What the wearer's hand actually grips with is this pad on the fingertip of the index and ring fingers.

It lies in a recess of the printed fingertip, 1.2 mm deep, and is bonded there. Distances are from the middle joint's axis, along the fingertip. The recess starts at 16.5 mm and runs over the tip, which ends at 43 mm and is rounded over its last 5 mm. At the sides it reaches 2 mm past the axis toward the back. The fingertip is 14.6 mm wide at 22 mm and 13.2 mm at 31 mm; its palm face lies 6.8 and 6.1 mm from the axis there.

A screw in the middle at 21.2 mm must stay reachable; a tongue of the fingertip 5 mm wide surrounds it. The pad may stand up to 1 mm proud of the fingertip.

It presses with 30 N on cutlery, glass and greasy handles. 300 a year.

Grip on smooth and greasy things wants a soft, oil-resistant skin, so the pad is NBR. Rubber has to be moulded, and a simple mould is affordable for 300 a year.

The body fills the recess, 1.2 mm thick, and ends flush with the fingertip at its seams, so no edge can be peeled up. It wraps over the tip, where small things are picked up. At its root it is cut out round the 5 mm tongue, and the screw can be turned with the pad in place.

Nine ribs run across the pad from about 25 mm to just short of the tip. They are 1.1 mm wide, 0.55 mm high and 2.1 mm apart, which leaves grooves of 1 mm between them. Across the finger they stand against an object that slides out lengthwise. They end 0.25 mm inside the fingertip's sides. On the rounded tip the ninth is only a step: its edge toward the joint is flush and holds nothing back, and its far edge stands 0.5 mm past the sides there. The eighth, where the rounding has begun, has an edge of only about 0.3 mm toward the joint. The other seven do most of the holding.

CAD program (build123d, mm):

```python
"""Finger pad medium."""

import math
from bisect import bisect
from functools import cache
from itertools import accumulate
from build123d import *

DISTAL_LENGTH = {"short": 38, "medium": 43, "long": 47}
CLEVIS_HALF = 3.2
TIP_SCREW_Y = -6.5
SPRING_ANCHOR = (3.5, 29.9)
SPRING_D = 4.6
CORE_FRONT = -4.2
TIP_SCREW_Z = 21.2
ANCHOR_R = 1.8
SOCKET_PLAY = 0.15
SOCKET_MOUTH, SOCKET_RAMP = 14.2, (0.5, 2)  # in the fingertip: where its socket's floor begins; depth and length of the ramp there, which clears the finger's return spring
PAD_THICK, PAD_START, PAD_EDGE, TAB_WIDTH, FINGER_TIP = 1.2, 16.5, 2, 5, 5
RIB_PITCH, RIB_WIDTH, RIB_HEIGHT, FIRST_RIB, LAST_RIB = 2.1, 1.1, 0.55, 24.4, 1.3  # the last one is measured from the tip


def distal_rows(length):
    return [(z, -h, h, y0, y1, 2.7, 2.3, 0.3) for z, h, y0, y1 in ((3, 6.9, -6.4, 7.2), (14, 7.4, -6.9, 9.4), (22, 7.3, -6.8, 9), (max(length - 12, 30), 6.6, -6.1, 7.1), (length, 4.7, -4.1, 4.4))]


def belt(circles):
    """The face inside a belt laid anticlockwise round circles (u, v, r); a negative r lies outside it, and none is a corner."""
    circles = [(*c, 0)[:3] for c in circles]
    spot = lambda c, a: Vector(c[0] + c[2] * math.sin(a), c[1] - c[2] * math.cos(a))
    pairs = list(zip(circles, circles[1:] + circles[:1]))
    ways = [math.atan2(b[1] - a[1], b[0] - a[0]) + math.asin((a[2] - b[2]) / math.dist(a[:2], b[:2])) for a, b in pairs]
    edges = []
    for (a, b), here, then in zip(pairs, ways, ways[1:] + ways[:1]):
        edges.append(Edge.make_line(spot(a, here), spot(b, here)))
        if b[2]:
            sweep = (then - here) % math.tau if b[2] > 0 else -((here - then) % math.tau)
            edges.append(Edge.make_three_point_arc(spot(b, here), spot(b, here + sweep / 2), spot(b, then)))
    return Face(Wire(edges))


def rounded(corners):
    """The face of an anticlockwise polygon whose corners (u, v, r) are rounded."""
    circles = []
    for a, b, c in zip(corners[-1:] + corners, corners, corners[1:] + corners[:1]):
        p, q = (Vector(*a[:2]) - Vector(*b[:2])).normalized(), (Vector(*c[:2]) - Vector(*b[:2])).normalized()
        r = b[2] if len(b) > 2 else 0
        centre = Vector(*b[:2]) + ((p + q).normalized() * r / math.sin(math.radians(p.get_angle(q)) / 2) if r else Vector())
        circles.append((centre.X, centre.Y, math.copysign(r, q.cross(p).Z)))
    return belt(circles)


def across(face, x0, x1):
    """A side sketch (y, z) as a solid from x0 to x1."""
    return Solid.extrude(Plane.YZ.offset(x0) * face, (x1 - x0, 0, 0))


def through(face, y0, y1):
    """A front sketch (x, z) as a solid from y0 to y1."""
    return Solid.extrude(Plane.XZ.offset(-y0) * face, (0, y1 - y0, 0))


def rod(d, start, along, length):
    return Solid.make_cylinder(d / 2, length, Plane(start, z_dir=along))


def countersunk(start, along, length):
    """The room for an M1.6 countersunk screw whose head's face lies at start."""
    plane = Plane(start, z_dir=along)
    return Solid.make_cylinder(0.9, length, plane).fuse(Solid.make_cone(1.6, 0.9, 0.7, plane.offset(0.2)), Solid.make_cylinder(1.6, 2.2, plane.offset(-2)))


def section(z, x0, x1, y0, y1, front, back, mid, shoulder=0, spans=12):
    x, half, edges = (x0 + x1) / 2, (x1 - x0) / 2, []
    for high, powers in ((y1 - mid, (shoulder or back, back)), (y0 - mid, (front, front))):
        if not powers[0]:
            corners = [(x1, mid, z), (x1, mid + high, z), (x0, mid + high, z), (x0, mid, z)]
            edges += [Edge.make_line(a, b) for a, b in zip(corners, corners[1:])]
            continue
        turns = [(k * math.pi / 400, powers[k > 200]) for k in range(401)]
        fine = [Vector(x + half * math.copysign(abs(math.cos(t)) ** (2 / power), math.cos(t)), mid + high * (math.sin(t) ** (2 / power) if 0 < k < 400 else 0), z) for k, (t, power) in enumerate(turns)]
        run = [0, *accumulate((b - a).length for a, b in zip(fine, fine[1:]))]
        spots = [(bisect(run, s := run[-1] * k / spans) - 1, s) for k in range(1, spans)]
        points = [fine[0], *(fine[i] + (fine[i + 1] - fine[i]) * ((s - run[i]) / (run[i + 1] - run[i])) for i, s in spots), fine[-1]]
        ends = [Vector(0, math.copysign(run[-1] / spans, sign * high), 0) for sign in (1, -1)]
        edges.append(Edge.make_spline(points, ends, parameters=list(range(spans + 1)), scale=False))
    return Wire(edges)


def even(rows, count, size=lambda a, b: math.hypot(b[0] - a[0], max(abs(v - u) for u, v in zip(a[1:5], b[1:5])))):
    """Rows at even steps, on curves that pass through the given ones and never overshoot them."""
    steps = [size(a, b) for a, b in zip(rows, rows[1:])]
    rates = [[(v - u) / h for u, v in zip(a, b)] for a, b, h in zip(rows, rows[1:], steps)]
    slopes = [rates[0], *([2 * p * q / (p + q) if p * q > 0 else 0 for p, q in zip(a, b)] for a, b in zip(rates, rates[1:])), rates[-1]]
    out = []
    for i in range(count):
        s, k = i * sum(steps) / (count - 1), 0
        while k < len(steps) - 1 and s > steps[k]:
            s, k = s - steps[k], k + 1
        t, h = s / steps[k], steps[k]
        out.append([(1 + 2 * t) * (1 - t) ** 2 * a + t * (1 - t) ** 2 * h * p + t * t * (3 - 2 * t) * b + t * t * (t - 1) * h * q for a, b, p, q in zip(rows[k], rows[k + 1], slopes[k], slopes[k + 1])])
    return out


def laid(rows, wall=0, dome=0, barrel=0, past=0, count=20):
    """The rows of a body, or of the room that a wall leaves in it; its upper end closes as a dome or as a barrel about x."""
    slope = lambda k, i: (rows[min(k + 1, len(rows) - 1)][i] - rows[max(k - 1, 0)][i]) / (rows[min(k + 1, len(rows) - 1)][0] - rows[max(k - 1, 0)][0])
    rows = [[r[0], *(r[i] + wall * math.hypot(1, slope(k, i)) * (1 if i % 2 else -1) for i in range(1, 5)), *r[5:]] for k, r in enumerate(rows)]
    rows[0][0] -= past
    if not dome + barrel:
        rows[-1][0] += past
        return even(rows, count)
    fine, tip, depth, closed = even(rows, 400), rows[-1][0] - wall, dome + barrel - wall, []
    for z, x0, x1, y0, y1, front, back, mid in fine:
        f = math.sqrt(max(1 - (max(z - tip + depth, 0) / depth) ** 2, 0))
        if f > 0.16:
            closed.append([z, x0 * (f if dome else 1), x1 * (f if dome else 1), mid + (y0 - mid) * f, mid + (y1 - mid) * f, front, back, mid])
    return even(closed, count + 8)


def body(rows, spans=12, **how):
    return Solid.make_loft([section(*row, spans=spans) for row in laid(rows, **how)])


def ribs(rows, dome, first):
    """Grip ribs across the palm side of a fingertip."""
    fine, out = laid(rows, dome=dome, count=200), []
    last = rows[-1][0] - LAST_RIB
    for z in (last - k * RIB_PITCH for k in range(int((last - first) / RIB_PITCH) + 1)):
        _, x0, x1, y0, y1, front, back, mid = min(fine, key=lambda row: abs(row[0] - z))
        out.append(Solid.extrude(Face(section(z - RIB_WIDTH / 2, x0 + 0.25, x1 - 0.25, y0 - RIB_HEIGHT, mid + 0.5, front + 0.7, 0, mid - 0.5, spans=8)), (0, 0, RIB_WIDTH)))
    return out


@cache
def distal_body(size, wall=0):
    return body(distal_rows(DISTAL_LENGTH[size]), dome=FINGER_TIP, wall=wall, past=wall)


@cache
def ribbed_distal(size):
    return distal_body(size).fuse(*ribs(distal_rows(DISTAL_LENGTH[size]), FINGER_TIP, FIRST_RIB))


@cache
def pad_zone():
    """All that lies on the pad's side of its seam."""
    side = rounded([(-25, PAD_START), (PAD_EDGE, PAD_START, 4), (PAD_EDGE, 70), (-25, 70)])
    tab = belt([(-TAB_WIDTH / 2, 0), (TAB_WIDTH / 2, 0), (0, TIP_SCREW_Z, TAB_WIDTH / 2)])
    return across(side, -25, 25) - through(tab, -30, 0)


def make_distal_shell(size):
    with BuildPart() as shell:
        add(distal_body(size))
        add(pad_zone() - distal_body(size, PAD_THICK), mode=Mode.SUBTRACT)
        extrude(Plane.YZ * rounded([(-9, 16), (11, 2.5), (11, 50), (-9, 50)]), amount=9, both=True, mode=Mode.INTERSECT)
        corner = ANCHOR_R + SOCKET_PLAY
        back, end = (v + corner for v in SPRING_ANCHOR)
        entry = [(CORE_FRONT, SOCKET_MOUTH + SOCKET_RAMP[1]), (CORE_FRONT - SOCKET_RAMP[0], SOCKET_MOUTH), (-10, SOCKET_MOUTH), (-10, 0)]
        socket = rounded([(back, 0), (back, end, corner), (0.2, end, 1.5), (CORE_FRONT, 25.2), *entry])
        add(across(socket, -CLEVIS_HALF - 0.1, CLEVIS_HALF + 0.1), mode=Mode.SUBTRACT)
        add(rod(SPRING_D + 2 * SOCKET_PLAY, (0, SPRING_ANCHOR[0], 0), (0, 0, 1), SPRING_ANCHOR[1] + 0.8), mode=Mode.SUBTRACT)  # a channel for the finger's return spring
        add(countersunk((0, TIP_SCREW_Y, TIP_SCREW_Z), (0, 1, 0), 4), mode=Mode.SUBTRACT)
    return shell.part


def make_finger_pad(size):
    with BuildPart() as pad:
        add(ribbed_distal(size))
        add(pad_zone() - distal_body(size, PAD_THICK), mode=Mode.INTERSECT)
    return pad.part


shells, pads = ({size: make(size) for size in DISTAL_LENGTH} for make in (make_distal_shell, make_finger_pad))

result = pads['medium']
```
